Job: cover the outer face and the top of a toy car's right rear wheel, as disc and mudguard, without turning with it.

Datum: rear axle centre in the car's middle; x outward to the right, y to the tail, z up. The tyre is 54 mm across and runs from x 40.8 to 68. A 4 mm ABS stub turns with the wheel and ends at x 70.1, where a 6 mm washer head closes it. The body's flat side lies at x 36, with a screw point, for a 2.3 mm screw, at y −33.2, z 5.5. The wheel turns at 450 rpm, and can slide 0.5 mm either way along x.

Expect side knocks from furniture and a child's grip. Keep within x 78. The look calls for a guard broken into petals, with cooling slots toward the front. 60,000 a year.

Disc and guard in one ABS moulding need only one screw to the body. The disc, 41 mm across and 1.6 mm thick, starts at x 68.7, 0.7 mm off the tyre; 0.2 mm is left when the wheel slides outward. Its 4.2 mm hole runs on the turning stub, which steadies the outer side. Both are ABS, which wears and squeaks when it runs dry on itself, so the hole gets silicone grease at assembly. A dimple 0.4 mm deep makes room for the washer head. With the stub ending at x 70.1, only 0.2 mm is left under the head. That is too little: when the wheel slides 0.5 mm inward, the turning head pulls the disc in by 0.3 mm and rubs on it. The wheel's designer is therefore asked to lengthen the stub and its screw hole by 0.4 mm, to x 70.5. The gap is then 0.6 mm, of which 0.1 mm is left when the wheel slides inward, and the screw holds the cover on without clamping it. The cover is drawn for that longer stub.

The guard is 30.3 mm in radius at the body and 2.2 mm thick. It narrows by 0.4 mm toward the disc as draft, which leaves 0.8 to 0.9 mm over the tyre's tread. It reaches inward to the body at x 36 and is split into a long petal and a short front one. A strip along the inner edge bridges the gap, because otherwise only the disc would join them. From the front petal a 2 mm lug runs to the screw point and stops the cover from turning.

The mould opens along the axle. Only the two slots in the front petal face another way, and one slide forms them.

The model, in CadQuery:

```python
"""Rear cover right. Origin on the rear axle in the car's middle; x and y are the brief's y and z, and z is its x reversed, so the cover lies below z = 0."""

import math
import cadquery as cq

WALL = 1.6
DRAFT = 1.0
PLAY = 0.2
CLEAR = 2.6
DISC_R, DISC_IN, DISC_OUT, DISC_DIMPLE = 20.5, 68.7, 70.3, 0.4
DISC_PANELS = [(25, 9, 16, 7), (95, 9, 16, 9), (205, 10, 15, 5), (240, 10, 15, 5)]  # angle, from, to, width
DISC_RING = (5.2, 6.4)  # groove round the rear hub
MUDGUARD_R = 30.3
REAR_GUARD_SPAN, REAR_GUARD_GAP = (17, 147), (114, 23)
REAR_GUARD_SLOTS = [(10.3, 12.3, 50, 66), (15, 17, 50, 66)]
REAR_GUARD_WALL = 2.2
COVER_LUG = (-33.2, 5.5)  # the body's screw point, the brief's (y, z)
TAIL_HALF = 36


def tan(degrees):
    return math.tan(math.radians(degrees))


def polar(radius, angle):
    return (radius * math.cos(math.radians(angle)), radius * math.sin(math.radians(angle)))


def outline(corners):
    """A closed sketch through corners (x, y) or (x, y, radius)."""
    sketch = cq.Sketch().polygon([c[:2] for c in corners + corners[:1]])
    for corner in corners:
        if len(corner) > 2:
            x, y, r = corner
            sketch = sketch.vertices(cq.selectors.NearestToPointSelector((x, y, 0))).fillet(r).reset()
    return sketch


def turned(profile, start=0, angle=360):
    """A profile (radius, z), revolved about Z."""
    solid = cq.Workplane("XZ").placeSketch(outline(profile)).revolve(angle, (0, 0, 0), (0, 1, 0))
    return solid.rotate((0, 0, 0), (0, 0, 1), start)


def pocket(plane, length, width, r, depth, draft):
    """A rounded rectangle on the workplane; it widens on the way by the draft."""
    grow = depth * tan(draft)
    foot = cq.Sketch().rect(length, width).vertices().fillet(r).reset()
    mouth = cq.Sketch().rect(length + 2 * grow, width + 2 * grow).vertices().fillet(r + grow).reset()
    return plane.placeSketch(foot, mouth.moved(cq.Location(cq.Vector(0, 0, depth)))).loft(ruled=True)


def make_rear_cover_left():
    """The left wheel's disc and mudguard in one, of which the right cover is the mirror image; x and y are the brief's y and z, and z runs outward."""
    out, root, low = MUDGUARD_R, TAIL_HALF, DISC_R - 3
    start, angle = REAR_GUARD_SPAN
    floor, above = DISC_OUT - DISC_DIMPLE, DISC_OUT + 1

    cover = turned([
        (low, DISC_OUT),
        (out - 0.4, DISC_OUT, 10),
        (out, root),
        (out - REAR_GUARD_WALL, root),
        (out - REAR_GUARD_WALL - 0.4, DISC_IN, 10 - WALL),
        (low, DISC_IN),
    ])

    petals = cq.Workplane()
    for a, b in [(start, REAR_GUARD_GAP[0]), (sum(REAR_GUARD_GAP), start + angle)]:
        petal = outline([polar(10, a), polar(60, a), polar(60, (a + b) / 2), polar(60, b), polar(10, b)])
        petals = petals.add(cq.Workplane(origin=(0, 0, root - 1)).placeSketch(petal).extrude(73 - root, taper=0.6))
    cover = cover.intersect(petals.combine())

    disc = cq.Workplane(origin=(0, 0, DISC_IN)).circle(DISC_R).extrude(DISC_OUT - DISC_IN)
    rim = turned(
        [(out - 0.5, root), (out + 2, root), (out + 2, root + 2.8), (out - 0.5, root + 2.8)],
        REAR_GUARD_GAP[0] - 8,
        start + angle - REAR_GUARD_GAP[0] + 7,
    )
    x, y = COVER_LUG
    lug = (
        cq.Workplane(origin=(0, 0, root))
        .placeSketch(outline([
            (x - 3.2, y - 3.2, 2.8),
            (x + 3.6, y - 3.2, 2),
            polar(out - 0.3, 155),
            polar(out + 1.5, 152),
            (x - 3.2, y + 3, 3),
        ]))
        .extrude(2, taper=DRAFT)
    )
    cover = cover.union(disc).union(rim).union(lug)

    for y0, y1, z0, z1 in REAR_GUARD_SLOTS:
        plane = cq.Workplane("ZY", origin=(-17, (y0 + y1) / 2, (z0 + z1) / 2))
        cover = cover.cut(pocket(plane, z1 - z0, y1 - y0, 0.9, 15, 1))

    cover = cover.cut(turned([(DISC_RING[0] - 0.2, above), (DISC_RING[0], floor), (DISC_RING[1], floor), (DISC_RING[1] + 0.2, above)]))

    # Sunk panels, and the dimple round the axle.
    for turn, r0, r1, w in DISC_PANELS:
        plane = cq.Workplane(origin=((r0 + r1) / 2, 0, floor))
        panel = pocket(plane, r1 - r0, w, 0.8, above - floor, 10)
        cover = cover.cut(panel.rotate((0, 0, 0), (0, 0, 1), turn))
    cover = cover.cut(turned([(0, floor), (4, floor), (4 + (above - floor) * tan(20), above), (0, above)]))

    # the disc's hole runs on the wheel's stub, in silicone grease
    cover = cover.cut(cq.Workplane(origin=(0, 0, 60)).circle((4 + PLAY) / 2).extrude(15))
    return cover.cut(cq.Workplane(origin=(x, y, 30)).circle(CLEAR / 2).extrude(10))


result = make_rear_cover_left().mirror("XY")
```
